Design a guide for the steel stem that carries the reactor's stage. It works in vacuum next to where diamond grows, so grease is out.

Datum is the underside of the chamber's bottom plate. A Ø45 recess goes 14 mm up into it, and a Ø38 hole leads on into the chamber. From below, the bellows' flange covers the recess, with a Ø39 hole. The stem is Ø35, water-cooled, and moves ±30 mm at 2 mm/s. The bellows below can only be pumped out past your part.

The stem is also held by its yoke, whose middle comes up to 82 mm under the datum. The stage on top has 0.5 mm of room all round, in a bore that ends 134 mm above the datum. It must not touch. Rods beside the stem carry the real side loads. Number needed: 100 a year.

A dry slide in vacuum calls for PEEK. It runs on steel without grease and gives off little gas. The ring is turned from rod.

Its play decides whether the stage touches. The bore is Ø35.2 on the Ø35 stem, and the outside Ø44.9 in the Ø45 recess, so the stem can shift by 0.1 + 0.05 = 0.15 mm. With the stage fully up, the yoke is 89 mm under the ring's middle, and the end of the stage's bore 127 mm above it. There the shift grows to 0.15 × (89 + 127) / 89 = 0.36 mm, less than the 0.5 mm available.

The ring is 14 mm high and fills the recess. The plate's hole and the flange's are both smaller than the ring, so it is captive without screws.

Three Ø5 vents on a Ø36 circle break into the bore as grooves. Without them, the bellows would have to be pumped through a gap of 0.1 mm.

The model, in build123d:

```python
"""Guide ring."""

import math
from build123d import *

GUIDE_RING = (45, 14)
STEM_D = 35
UP = (0, 0, 1)
RIGHT = (1, 0, 0)
BACK = (0, 1, 0)
HANGING = (Align.CENTER, Align.CENTER, Align.MAX)


def at(point, z=UP, x=None):
    """A place whose z axis points along z."""
    return Plane(origin=point, z_dir=z, x_dir=x or (BACK if abs(z[0]) == 1 else RIGHT)).location


def polar(r, angle):
    return r * math.cos(math.radians(angle)), r * math.sin(math.radians(angle))


def circle(d, count, start=0):
    return [polar(d / 2, start + k * 360 / count) for k in range(count)]


def level(points, z, way=UP):
    """Places at one height, for holes and for what goes into them."""
    return [at((x, y, z), way) for x, y in points]


def outline(points, plane=Plane.XZ):
    with BuildSketch(plane) as sketch:
        with BuildLine():
            Polyline(*points, close=True)
        make_face()
    return sketch.sketch


def turn(points, mode=Mode.ADD):
    """Revolves a profile of (radius, z) about z."""
    revolve(outline(points), Axis.Z, mode=mode)


def ring(d, inside, z0, z1, mode=Mode.ADD):
    turn([(inside / 2, z0), (d / 2, z0), (d / 2, z1), (inside / 2, z1)], mode)


def drill(places, d, depth):
    """Holes that go in against each place's z."""
    with Locations(*places):
        Cylinder(d / 2, depth, align=HANGING, mode=Mode.SUBTRACT)


d, h = GUIDE_RING
with BuildPart() as guide:
    ring(d - 0.1, STEM_D + 0.2, 0, h)
    chamfer(guide.edges().filter_by(GeomType.CIRCLE), 0.5)
    drill(level(circle(STEM_D + 1, 3), h), 5, h)

result = guide.part
```
